At the front of a robot's track this part holds the idler's axle and moves to tension the belt. Take the idler's axis as the datum, with forward and up positive. A bearing cartridge, 33 mm in diameter with a 20 mm long seat, is pressed in on that axis. The fixed track frame is 20 mm thick and ends at -75 at the top, leaning forward to -74.65 at 44 mm below the axis; two flat cheeks lie on both its sides and reach forward over this part, with M6 bolts at (-58, -34) and (-38, -34). A jack screw along the track, 10 mm above the axis, pushes from behind with its tip at -69. The travel is 6 mm back and 10 mm forward. The belt pulls back and 29° down with up to 1,200 N and passes round the axis at 45 mm radius. Mud and water get everywhere; 60 are needed each year.

The cheeks have to lie flat on the frame and on this part together, so the thickness is the frame's 20 mm. It is a plate with one accurate bore, and I mill it from 6061-T6.

The back face stands at -68.5. At -69, where the jack's tip is given, it would have 6 mm to the frame at the top but 5.65 mm at the bottom, and would stop 0.35 mm short of the backward travel asked for. Now it has 6.5 mm at the top and 6.15 mm at the bottom, enough for the 6 mm; the jack is simply screwed in by 0.5 mm to follow it. The jack takes the pull back, 1,050 N. The 580 N downward and the jack's offset make 38 N m and load the front bolt with 2.2 kN. Two faces clamped at 10 kN hold 3 kN.

The cartridge's bore goes straight through and is eased at both mouths, so that it can be pressed in from either side. The outline runs close round it: 6.5 mm of wall at the front and 7.5 mm on top. The front corners are cut back, and the part reaches only 27 mm from the axis there, well inside the belt.

The part in OpenSCAD (millimetres):

```openscad
// Idler carrier, seen from the side: X forward, Y up, with the idler's axis at (425, 218).

$fn = 96;

CLEAR_6 = 6.6;
IDLER = [425, 218];
BEAM_T = 20;
CARRIER_BACK = 356.5;  // the frame's end leans forward: 6.15 is left at the bottom for 6 of travel
CARRIER_BOLTS = [[367, 184], [387, 184]];
CARTRIDGE_D = 33;
eps = 0.01;

// A polygon with its outer corners rounded.
module outline(points, outer) {
    offset(r = outer) offset(delta = -outer) polygon(points);
}

module holes(points, d) {
    for (at = points)
        translate(at)
            cylinder(d = d, h = BEAM_T + 2 * eps, center = true);
}

// A through bore for the bearing cartridges, with a lead-in at each end.
module wheel_seat(at, lead = 0.5) {
    r = CARTRIDGE_D / 2;
    z = BEAM_T / 2;
    translate(at)
        rotate_extrude()
            polygon([
                [0, -z - eps],
                [r + lead + eps, -z - eps],
                [r, -z + lead],
                [r, z - lead],
                [r + lead + eps, z + eps],
                [0, z + eps]
            ]);
}

difference() {
    linear_extrude(BEAM_T, center = true)
        outline([
            [CARRIER_BACK, 170], [402, 170], [448, 205],
            [448, 232], [438, 242], [CARRIER_BACK, 242]
        ], 4);
    wheel_seat(IDLER);
    holes(CARRIER_BOLTS, CLEAR_6);
}
```
